On an underwater vehicle's arm, this part joins the wrist's yaw actuator to the motor that rolls the gripper. The datum is the common axis, at the actuator's end face.

- Yaw actuator: two M10 threads at y = ±17 mm, two 10 mm dowel holes at x = ±24 mm.
- Roll motor: 60 mm body, 88 mm long, with a flange 62 mm (x) by 116 mm (y) at the gripper's end, whose back seats 115 mm from the datum. It has four countersunk M6 holes at x = ±20 and y = ±48 mm.
- The motor's hose ports sit on a pad 36 mm wide that reaches to x = −36 mm, from 52 to 88 mm behind the flange.
- Loads at the datum: 0.4 kNm of bending either way, 90 Nm of twist.
- Sea water. 24 a year.

A single block does this best: the motor needs a deep, true bore, and the load path has no weld. I mill it from 6061, 100 × 132 × 115 mm.

The 60 mm bore is 100 mm deep and leaves a 15 mm floor against the actuator. The motor fills only 88 mm of it, so the other 12 mm house the heads of the two M10 screws, which go in through the bore. Bending pulls the worse screw with about 7 kN. Two dowels, in holes reamed to 9.98 mm, take the twist: 90 / 0.048 = 1.9 kN each.

Four M6 threads, 14 mm deep, hold the motor's flange. A slot 40 mm wide, open to the end, lets the motor slide in with its port pad and leaves the hoses free. The face opposite tapers by 14 mm toward the gripper to save weight, with 6 mm left over the bore.

CAD program (build123d, mm):

```python
"""Hand housing."""

from build123d import *

UP = (0, 0, 1)
DOWN = (0, 0, -1)
SIDES = (-1, 1)  # starboard, port
TOP = (Align.CENTER, Align.CENTER, Align.MAX)
CUT = Mode.SUBTRACT
PITCH = {3: 0.5, 6: 1, 8: 1.25, 10: 1.5, 12: 1.75, 16: 2}  # ISO 261 coarse threads
CLEAR = {3: 3.4, 6: 6.6, 8: 9, 10: 11, 12: 13.5, 16: 17.5}  # ISO 273 clearance holes


def spot(x, y, z, way=UP):
    return Location(Plane((x, y, z), z_dir=way))


def grid(dx, dy, z=0, way=UP, x=0, y=0):
    return [spot(x + i * dx / 2, y + k * dy / 2, z, way) for i in SIDES for k in SIDES]


def lift(spots, height):
    return [s * Pos(0, 0, height) for s in spots]


def on(places, spots):
    return [p * s for p in (places if isinstance(places, list) else [places]) for s in spots]


SHIM_T = 1
DOWEL = 10
DOWEL_PRESS = 0.02
DOWEL_SEAT = DOWEL - DOWEL_PRESS  # reamed so in the housing, which grips the dowel; in the actuator it slides
WRIST_L = 120
ARM_HALF = 67
KNUCKLE_R = 50
VANES = {"Elbow": (KNUCKLE_R, ARM_HALF - SHIM_T, (84, 102, 95)), "Pitch": (48, 51, (76, 98, 70)), "Yaw": (45, 38, (70, 72, 60))}  # barrel radius, half length, tang
FORE_DEPTH = 100
YAW_TANG, YAW_DOWELS = ([spot(s * x, s * y, -VANES["Yaw"][2][2], DOWN) for s in SIDES] for x, y in ((17, 0), (0, 24)))
HAND_L = 115
HAND_W = 132
HAND_TAPER = 14
HAND_BROW = 20
HAND_FLOOR = 15
ROLL_D = 60
ROLL_SPOTS = grid(40, 96, 0, DOWN)


def outline(*corners, mode=Mode.ADD):
    """A polygon in the open sketch; a corner's third number is its radius."""
    face = Face(Wire.make_polygon([c[:2] for c in corners]))
    for c in corners:
        if len(c) > 2:
            face = face.fillet_2d(c[2], [face.vertices().sort_by_distance((*c[:2], 0))[0]])
    add(face, mode=mode)


def drill(spots, d, depth):
    with Locations(*spots):
        Cylinder(d / 2, depth, align=TOP, mode=CUT)


def tap(spots, m, depth):
    """A blind thread, with the tap drill's hole beyond it."""
    drill(spots, m, depth)
    drill(spots, round(m - PITCH[m], 1), depth + 2.5 * PITCH[m])


HAND_SLOT = 40
HAND_SLOT_DEPTH = 30
YAW_AT = Pos(0, 0, -WRIST_L) * Rot(0, 0, 90)  # from the pitch axis
HAND_AT = Pos(0, 0, -WRIST_L - VANES["Yaw"][2][2])  # the housing's top face, from the pitch axis
HAND_SPOTS, HAND_DOWELS = (on(HAND_AT.inverse() * YAW_AT, spots) for spots in (YAW_TANG, YAW_DOWELS))

half = FORE_DEPTH / 2
with BuildPart() as part:
    with BuildSketch(Plane.XZ):
        outline((-half, 0), (-half, -HAND_L), (half - HAND_TAPER, -HAND_L), (half, -HAND_BROW), (half, 0))
    extrude(amount=HAND_W / 2, both=True)
    drill([spot(0, 0, -HAND_L, DOWN)], ROLL_D, HAND_L - HAND_FLOOR)
    drill(lift(HAND_SPOTS, HAND_FLOOR), CLEAR[10], HAND_FLOOR)
    drill(lift(HAND_DOWELS, HAND_FLOOR), DOWEL_SEAT, HAND_FLOOR)
    tap(on(Pos(0, 0, -HAND_L), ROLL_SPOTS), 6, 14)
    with BuildSketch(Plane.YZ.offset(-half)):  # open to the end, for the roll motor's pad of ports
        with Locations((0, -HAND_L)):
            RectangleRounded(HAND_SLOT, 2 * (HAND_L - HAND_BROW), 8)
    extrude(amount=HAND_SLOT_DEPTH, mode=CUT)

result = part.part
```
